A crimped copper joint, where four leads of an earthing set meet, needs protection. It is dragged over ground, rained on and bent at every use.
- Datum: the mouth of the joint's wide barrel, with z along its axis.
- The joint is 16 mm across up to z = 28, narrows within 3 mm to 10 mm across, and ends at z = 50.
- One lead leaves at z = 50, straight on.
- Three leads leave the other way, in one plane. Their jackets begin at z = −7, with centres 9.5 mm apart, and the outer two spread by 20°.
- All jackets are soft orange PVC, 8.7 mm across.
- No water may reach the strands, and the leads must not break where they leave.
- Inspectors want to see the joint.
- 5,000 a year; it is never opened.

Four leads in one plane can lie across the parting face of a mould, so the cover is injection-moulded straight over the finished joint. Clear TPU stays flexible, resists scraping and shows the crimps. A two-part box would need seals at four leads.

The wall is 3 mm round the 16 mm barrel, but over the last 6 mm before the mouth it thins to 2.3 mm on the two flat sides. On the side of the three leads, the body widens into a flat fan that fills the spaces between the jackets and holds their spread. A pull on one lead then does not tear at its neighbours.

Leads break where a stiff part ends suddenly. Each therefore gets a tail that tapers to 11 mm across, with only 1.15 mm of wall left at the end, so the bend spreads out. Body and tail together cover 40 mm of each jacket, a long seat that keeps water out.

CAD program (build123d, mm):

```python
"""Junction cover. Moulded over the crimped sleeve and on to all four jackets, which it seals and holds."""

from math import radians, tan
from build123d import *

LUG_D = 10
LUG_WALL = 1.5
LUG_BARREL = 20
CABLE_D = 8.7
STAR_D, STAR_BORE, STAR_BARREL, STAR_WEB, STAR_L, STAR_CHAMFER, DRILL_POINT = 16, 12, 22, 6, 50, 0.5, 118
CRIMPS = [(4, 15, 14, 10.2), (33, 13, 8.8, 5.9)]  # start, length, across flats and bore of each hexagon crimp
LEAD_PITCH, LEAD_FAN, CORE_D, CORE_L = 9.5, 20, 6.5, 7  # the phase leads fan out in one plane, from where their jackets end
COVER_WALL, COVER_WEB, TAIL_L, TAIL_END_D = 3, 24, 40, 11  # a tapered tail on each lead
UP = (Align.CENTER, Align.CENTER, Align.MIN)
JACKETS = [Pos(0, k * LEAD_PITCH, -CORE_L) * Rot(X=180 + k * LEAD_FAN) for k in (1, -1, 0)] + [Pos(Z=STAR_L)]  # at the star point; z runs along the lead


def junction_blank():
    """The phase barrel's mouth is at z = 0."""
    wide, narrow = STAR_BORE / 2, LUG_D / 2 - LUG_WALL
    floor, shoulder = STAR_BARREL + (wide - narrow) / tan(radians(DRILL_POINT / 2)), STAR_BARREL + STAR_WEB
    with BuildPart(mode=Mode.PRIVATE) as blank:
        with BuildSketch(Plane.XZ):
            Polygon((wide + STAR_CHAMFER, 0), (STAR_D / 2, 0), (STAR_D / 2, shoulder), (LUG_D / 2, shoulder + (STAR_D - LUG_D) / 2), (LUG_D / 2, STAR_L),
                    (narrow + STAR_CHAMFER, STAR_L), (narrow, STAR_L - STAR_CHAMFER), (narrow, floor), (wide, STAR_BARREL), (wide, STAR_CHAMFER), align=None)
        revolve(axis=Axis.Z)
    return blank.part


def make_junction_sleeve():
    with BuildPart() as sleeve:
        add(junction_blank())
        for start, length, flats, bore in CRIMPS:
            with Locations((0, 0, start)):
                Cylinder(STAR_D, length, align=UP, mode=Mode.SUBTRACT)
            with BuildSketch(Plane.XY.offset(start)):
                RegularPolygon(flats / 2, 6, major_radius=False, rotation=30)
                Circle(bore / 2, mode=Mode.SUBTRACT)
            extrude(amount=length)
    return sleeve.part


def junction_insert(lead_length):
    """The crimped sleeve with its cores and leads, as it lies in the cover's mould."""
    with BuildPart(mode=Mode.PRIVATE) as insert:
        add(make_junction_sleeve())
        Cylinder(STAR_BORE / 2 + STAR_CHAMFER, STAR_BARREL + STAR_WEB, align=UP)
        Cylinder(CABLE_D / 2, STAR_L, align=UP)
        with BuildSketch(Plane.XY.offset(-CORE_L - 2)):
            SlotCenterToCenter(2 * LEAD_PITCH, CORE_D, rotation=90)
        with BuildSketch():
            Circle(STAR_BORE / 2 + STAR_CHAMFER)
        loft()
        with Locations(*JACKETS):
            Cylinder(CABLE_D / 2, lead_length, align=UP)
    return insert.part


def junction_lump():
    """The cover's outside: a fan that holds the three phase leads, a barrel round the sleeve, and four tails."""
    barrel, root = STAR_D / 2 + COVER_WALL, CABLE_D / 2 + COVER_WALL
    with BuildPart(mode=Mode.PRIVATE) as lump:
        with BuildSketch(Plane.XY.offset(-COVER_WEB)):
            SlotCenterToCenter(2 * LEAD_PITCH + 2 * (COVER_WEB - CORE_L) * tan(radians(LEAD_FAN)), 2 * root, rotation=90)
        with BuildSketch(Plane.XY.offset(STAR_WEB)):
            Circle(barrel)
        loft()
        with BuildSketch(Plane.XZ):
            Polygon((0, STAR_WEB), (barrel, STAR_WEB), (barrel, STAR_BARREL + STAR_WEB), (LUG_D / 2 + COVER_WALL, STAR_L - LUG_BARREL / 2),
                    (TAIL_END_D / 2, STAR_L + TAIL_L), (0, STAR_L + TAIL_L), align=None)
        revolve(axis=Axis.Z)
        with Locations(*JACKETS[:3]):
            Cone(root, TAIL_END_D / 2, TAIL_L, align=UP)
    return lump.part


with BuildPart() as cover:
    add(junction_lump())
    add(junction_insert(TAIL_L + 1), mode=Mode.SUBTRACT)

result = cover.part
```
